Main pressure body of a small camera submarine. Places run along its axis, aft positive, from where the tower's axis crosses it.
- Tower pipe, PVC, 120 mm outside and 112 bore, rises there, leaning 2° aft; the two insides are open to each other.
- PVC end flanges: spigots 118.45 mm across and 14 long, shoulders at -153 and +130.
- Four PVC struts, hollowed for a 125 mm round, at -112.5 and +96, 34° below level on each side. A 24.85 mm sleeve pilots each.
- Two inner rails with backs 111.85 mm across, from -80 to +85, seated over at least 150 mm; 4.85 mm pegs at -50 and +55, level with the axis.
- M10 water inlet underneath at +107.4, on a 16 mm bonded seal outside.
- 49 kPa from outside, fresh water.
- One a year.

Tower, flanges and struts are PVC, so the tube is PVC too and can be cemented and welded. It is turned from 125 x 7.4 pressure pipe, whose thick wall leaves enough to cut true seats.

The ends are bored to 118.6 for the flanges, which leaves 3.2 mm. An endless tube of that wall buckles at about 0.13 MPa, against 0.049. Between -99 and +82 the bore is 112 for the rails, and from -83 to +64 the outside is 120, so that it meets the tower pipe wall to wall.

The tower's joint is a V-shaped mitre with its point on the axis. Its faces lie at 44° aft and 46° ahead, which halves the angles that the 2° lean makes.

All holes are drilled in one piece so that they line up: four of 25 mm, four of 5 mm, and the 10.2 mm inlet. The inlet's 17 mm spot face is 0.7 deep, just more than the pipe's curve, and gives the seal a full flat.

CAD program (CadQuery, mm):

```python
"""Hull tube. The whole length of the hull, so that the holes of struts and rails are in line; z points aft and y up."""

import math
import cadquery as cq

SIDES = (-1, 1)  # port, starboard


def sin(degrees):
    return math.sin(math.radians(degrees))


def cos(degrees):
    return math.cos(math.radians(degrees))


LEAD_IN = 0.5  # chamfer on seats and spigots
PIPE_D, PIPE_WALL = 125, 7.4  # PVC pressure pipe 125 x 7.4
PIPE_BORE = 118.6  # bored from it, so that the flanges' seats are true
NECK_D = 120
NECK_X = (-83, 64)
SHOULDER = (PIPE_D - NECK_D) / 2
NECK_BORE = 112
NECK_BORE_X = (-99, 82)
BOW_X = -166
STERN_X = 143
TOWER_LEAN = 2
MITRE = (90 - TOWER_LEAN) / 2  # the aft face of the mitre to either axis; its fore face is square to that
FLANGE_HEAD = 13
STRUT_SLOPE = 34
FORE_STRUT_X, AFT_STRUT_X = -112.5, 96
SLEEVE_HOLE = 25
SLEEVE_L = 12
FRAME_T = 6
AFT_FRAME_X = 85
RAIL_L = 165
RAIL_X = AFT_FRAME_X - RAIL_L / 2
PEG_HOLE, PEG_SPAN, PEG_IN = 5, 105, 4  # two cemented pegs place each rail in the hull
PEG_L = (NECK_D - NECK_BORE) / 2 + PEG_IN
PUMP_X = AFT_FRAME_X + FRAME_T
ROTOR_T = 6
ROTOR_AT = 5
ROLLER_L = 10
ROLLER_PLAY = 0.4
HOSE_AT = ROTOR_AT + ROTOR_T + ROLLER_PLAY + ROLLER_L / 2
INLET_X = PUMP_X + HOSE_AT
INLET_HOLE, INLET_SPOT_D, INLET_SPOT = 10.2, 17, 0.7


def hull_tube_section():
    """Half section of the tube, with x as the radius."""
    bow, stern = BOW_X + FLANGE_HEAD, STERN_X - FLANGE_HEAD
    return cq.Workplane("XZ").polyline([
        (PIPE_BORE / 2, bow + LEAD_IN),
        (PIPE_BORE / 2 + LEAD_IN, bow),
        (PIPE_D / 2, bow),
        (PIPE_D / 2, NECK_X[0] - SHOULDER),
        (NECK_D / 2, NECK_X[0]),
        (NECK_D / 2, NECK_X[1]),
        (PIPE_D / 2, NECK_X[1] + SHOULDER),
        (PIPE_D / 2, stern),
        (PIPE_BORE / 2 + LEAD_IN, stern),
        (PIPE_BORE / 2, stern - LEAD_IN),
        (PIPE_BORE / 2, NECK_BORE_X[1]),
        (NECK_BORE / 2 + 1, NECK_BORE_X[1]),
        (NECK_BORE / 2, NECK_BORE_X[1] - 1),
        (NECK_BORE / 2, NECK_BORE_X[0] + 1),
        (NECK_BORE / 2 + 1, NECK_BORE_X[0]),
        (PIPE_BORE / 2, NECK_BORE_X[0]),
    ]).close()


def facing(origin, way):
    """A workplane at origin whose normal points along way and whose x points aft."""
    return cq.Workplane(cq.Plane(origin, (0, 0, 1), way))


tube = hull_tube_section().revolve(360, (0, 0), (0, 1))
tube = tube.cut(
    cq.Workplane("XY")
    .box(2 * PIPE_D, PIPE_D, PIPE_D, centered=(True, False, False))
    .rotate((0, 0, 0), (1, 0, 0), -MITRE)
)

for side in SIDES:
    way = cq.Vector(side * cos(STRUT_SLOPE), -sin(STRUT_SLOPE), 0)
    tube = (
        tube.copyWorkplane(facing(way * (PIPE_D / 2), way))
        .pushPoints([(FORE_STRUT_X, 0), (AFT_STRUT_X, 0)])
        .hole(SLEEVE_HOLE, SLEEVE_L)
    )
    tube = (
        tube.copyWorkplane(facing((side * NECK_D / 2, 0, RAIL_X), (side, 0, 0)))
        .pushPoints([(-PEG_SPAN / 2, 0), (PEG_SPAN / 2, 0)])
        .hole(PEG_HOLE, PEG_L)
    )

# water inlet
tube = (
    tube.copyWorkplane(facing((0, -PIPE_D / 2, INLET_X), (0, -1, 0)))
    .cboreHole(INLET_HOLE, INLET_SPOT_D, INLET_SPOT, PIPE_WALL)
)

result = tube
```
